Rotor shaft for a 200 W servo motor. Stations are in mm from the mounting face, plus toward the customer's side.

- Output: 14 h6, ending at +30, for a square-ended 5 x 5 x 20 key, flush with the end.
- Front bearing: 15 x 11 wide, from -2.5 to -13.5. The flange hole in front of it is 15.6.
- Magnets: arcs of 10 mm inner radius from -22.5 to -50.5, glued on. They need a path for their flux behind them. An end ring of 18.04 bore, 3 long, sits at each end.
- Rear bearing: 12 x 8 wide, from -59 to -67. Behind it the bracket's hole is 9.
- Encoder hub: 8 mm bore over the last 5 mm, pulled by an M3 x 8 screw that enters 5.5 mm. The shaft ends at -79.

Loads: 245 N radial at +25, 74 N axial, 1.91 N m, up to 5000 rpm. The encoder needs the tail to run true. 60,000 a year.

Torque, flux and true running all meet in this part, so I make shaft and magnet core in one piece of C45. A separate core would add a press joint and its runout. It is turned from both ends, and the journals, output end and tail are ground in one holding.

The diameters fall from the 20 mm core toward both ends, so every ring slides on from its own side: 18, 15 and 14 mm forward, 18, 15, 12 and 8 mm to the rear. The bearings stop on shoulders 1.5 mm high. Undercuts 1.3 mm wide and 0.2 mm deep let the grinding wheel run out there. The journals are m5, for a press fit.

Bending peaks at the front bearing: 245 N · 33 mm = 8.1 N m, or 24 MPa on 15 mm. The keyway is 3 mm deep and open at the end. Its full width runs 20 mm, and the cutter's round end lies beyond the key. The tail has an M3 thread 7 mm deep.

The shaft is ground between 60° centres, one in each end. The tail's is the mouth of its M3 hole. A plain mouth would bear on the grinder's centre only with the thread's edge, and the shaft couldn't be ground true in one holding, so that mouth has a 60° countersink 4 mm wide. It is 1.3 mm deep down to the thread's 2.5 mm core, which leaves the screw 4.2 mm of full thread, and the end face round it still seats the hub.

CAD program (build123d, mm):

```python
"""Shaft."""

import math
from build123d import *

LEAD_IN = 0.3
FLANGE_L = 12
PILOT_H = 3
FRONT_BEARING = (15, 35, 11, 21.4, 29.8)  # 6202
REAR_BEARING = (12, 28, 8, 17.1, 23.8)  # 6001
FRONT_BEARING_Z = -2.5
RETAINER_Z = FRONT_BEARING_Z - FRONT_BEARING[2]
FRAME_Z = -FLANGE_L
FRAME_L = 47
BRACKET_Z = FRAME_Z - FRAME_L
SHAFT_D, SHAFT_END_Z = 13.995, 30
KEY_W = 5
KEY_L = 20
KEYWAY_W, KEYWAY_DEPTH = 4.98, 3  # 5 P9
JOURNAL_FIT = 0.01  # m5
FRONT_NECK_D, CORE_D, REAR_NECK_D, TAIL_D = 18, 20, 15, 8
TAIL_PLAY, TAIL_END_Z, TAIL_THREAD, TAIL_DRILL = 0.01, -79, 7, 9
UNDERCUT_W, UNDERCUT_DEPTH, CENTRE_DEPTH, TAIL_CENTRE_D = 1.3, 0.2, 2.4, 4  # for grinding
CAGE_T = 3
SHEETS = 56
SHEET_T = 0.5
STACK_L = SHEETS * SHEET_T
STACK_Z = -22.5
ON_FLOOR = (Align.CENTER, Align.CENTER, Align.MIN)
HANGING = (Align.CENTER, Align.CENTER, Align.MAX)


def tan(degrees):
    return math.tan(math.radians(degrees))


def outline(points, plane=Plane.XZ):
    """A closed sketch through (a, b) corners; (a, b, radius) is a rounded one."""
    with BuildSketch(plane) as sketch:
        with BuildLine():
            Polyline([p[:2] for p in points], close=True)
        make_face()
        for a, b, radius in (p for p in points if len(p) == 3):
            fillet(sketch.vertices().sort_by_distance((a, b, 0))[0], radius)
    return sketch.sketch


def annulus(outer_d, inner_d, z=0):
    with BuildSketch(Plane.XY.offset(z)) as sketch:
        Circle(outer_d / 2)
        Circle(inner_d / 2, mode=Mode.SUBTRACT)
    return sketch.sketch


def to_axis(contour):
    """The area between a contour (radius, z) and the axis."""
    return outline([(0, contour[0][1]), *contour, (0, contour[-1][1])])


JOURNAL_R = ((FRONT_BEARING[0] + JOURNAL_FIT) / 2, (REAR_BEARING[0] + JOURNAL_FIT) / 2)
TAIL_R = (TAIL_D - TAIL_PLAY) / 2
TAIL_Z = BRACKET_Z - REAR_BEARING[2] - 0.5
FRONT_STEPS = [(SHAFT_D / 2, SHAFT_END_Z, PILOT_H, 0.5), (JOURNAL_R[0], PILOT_H, RETAINER_Z, JOURNAL_R[0] - SHAFT_D / 2), (FRONT_NECK_D / 2, RETAINER_Z, STACK_Z, LEAD_IN)]
CAGE_SEAT_Z = STACK_Z - STACK_L - CAGE_T - LEAD_IN
REAR_STEPS = [
    (TAIL_R, TAIL_END_Z, TAIL_Z, 0.5), (JOURNAL_R[1], TAIL_Z, BRACKET_Z, 0.5),
    (REAR_NECK_D / 2, BRACKET_Z, CAGE_SEAT_Z, LEAD_IN), (FRONT_NECK_D / 2, CAGE_SEAT_Z, STACK_Z - STACK_L, LEAD_IN)]


def stepped(steps):
    corners = [p for r, a, b, c in steps for p in ((r - c, a), (r, a + math.copysign(c, b - a)), (r, b))]
    return [p for k, p in enumerate(corners) if math.dist(p, corners[k - 1]) > 0.01]


with BuildPart() as shaft:
    revolve(to_axis(stepped(FRONT_STEPS) + [(CORE_D / 2, STACK_Z), (CORE_D / 2, STACK_Z - STACK_L)] + stepped(REAR_STEPS)[::-1]), Axis.Z)
    for bearing, z, way in ((FRONT_BEARING, RETAINER_Z, 1), (REAR_BEARING, BRACKET_Z, -1)):
        extrude(annulus(CORE_D, bearing[0] - 2 * UNDERCUT_DEPTH, z), amount=way * UNDERCUT_W, mode=Mode.SUBTRACT)
    with BuildSketch(Plane.YZ.offset(SHAFT_D / 2 - KEYWAY_DEPTH)):
        with Locations((0, SHAFT_END_Z)):
            SlotCenterToCenter(2 * KEY_L, KEYWAY_W, rotation=90)
    extrude(amount=KEY_W, mode=Mode.SUBTRACT)
    with Locations((0, 0, SHAFT_END_Z)):  # 60 degree centre
        Cone(0, CENTRE_DEPTH * tan(30), CENTRE_DEPTH, align=HANGING, mode=Mode.SUBTRACT)
    with Locations((0, 0, TAIL_END_Z)):  # M3 for the disc hub
        Cylinder(1.5, TAIL_THREAD, align=ON_FLOOR, mode=Mode.SUBTRACT)
        Cylinder(1.25, TAIL_DRILL, align=ON_FLOOR, mode=Mode.SUBTRACT)
        Cone(TAIL_CENTRE_D / 2, 0, TAIL_CENTRE_D / 2 / tan(30), align=ON_FLOOR, mode=Mode.SUBTRACT)  # its mouth is the other 60 degree centre

result = shaft.part
```
